- A HEPA filter, 280 mm square and 76 mm thick, cleans the air that leaves a laboratory machine. This part seals one face of it; each filter needs two.
- Filter: flat rim 14 mm wide round each face.
- Below the filter: a flat roof with a 252 mm square opening on the same centre.
- Above it: a flat fan plate.
- Spacers hold roof and plate 80 mm apart, which leaves (80 - 76)/2 = 2 mm for each seal. The seal should be squeezed by 25 to 40%.
- The fan is rated at 50 m³/h against 150 Pa.
- The filter is lowered on to the roof from above, so the seal must not shift.
- Dry air at 15 to 30 °C. A UV-C lamp under the roof shines through the opening on to the inner edge of the lower seal.
- 300 a year.

Two leaks matter: chamber air passing round the filter at the roof, and the fan drawing air from beside its plate instead of through the filter. A soft ring on each face stops both.

- **Material:** self-adhesive sheet of soft, black closed-cell EPDM foam. Open-cell foam would let air through the ring itself, and EPDM stands up well to ultraviolet light. It sticks to the filter's rim, so it cannot shift there.
- **Thickness:** 3 mm, pressed to 2 mm by the spacers. That is a squeeze of 1/3, inside the range asked for.
- **Width:** the ring is 280 mm square outside and 256 mm inside, so 12 mm wide. On the 14 mm rim it stays 2 mm back from the opening, and squeezed foam does not bulge into the air stream.
- **One piece:** cut whole, the ring has no butt joints at the corners that could leak. A laser cuts it without a die.

The model, in OpenSCAD:

```openscad
// Exhaust gasket.

$fn = 96;

FILTER_W = 280;
FILTER_RIM = 14;
FOAM_T = 3;

wall = FILTER_RIM - 2;
radius = 5;
eps = 0.01;

module patch(w, h, radius) {
    offset(r = radius)
        square([w - 2 * radius, h - 2 * radius], center = true);
}

module gasket() {
    difference() {
        linear_extrude(FOAM_T, center = true)
            patch(FILTER_W, FILTER_W, radius);
        cube([FILTER_W - 2 * wall, FILTER_W - 2 * wall, FOAM_T + 2 * eps], center = true);
    }
}

gasket();
```
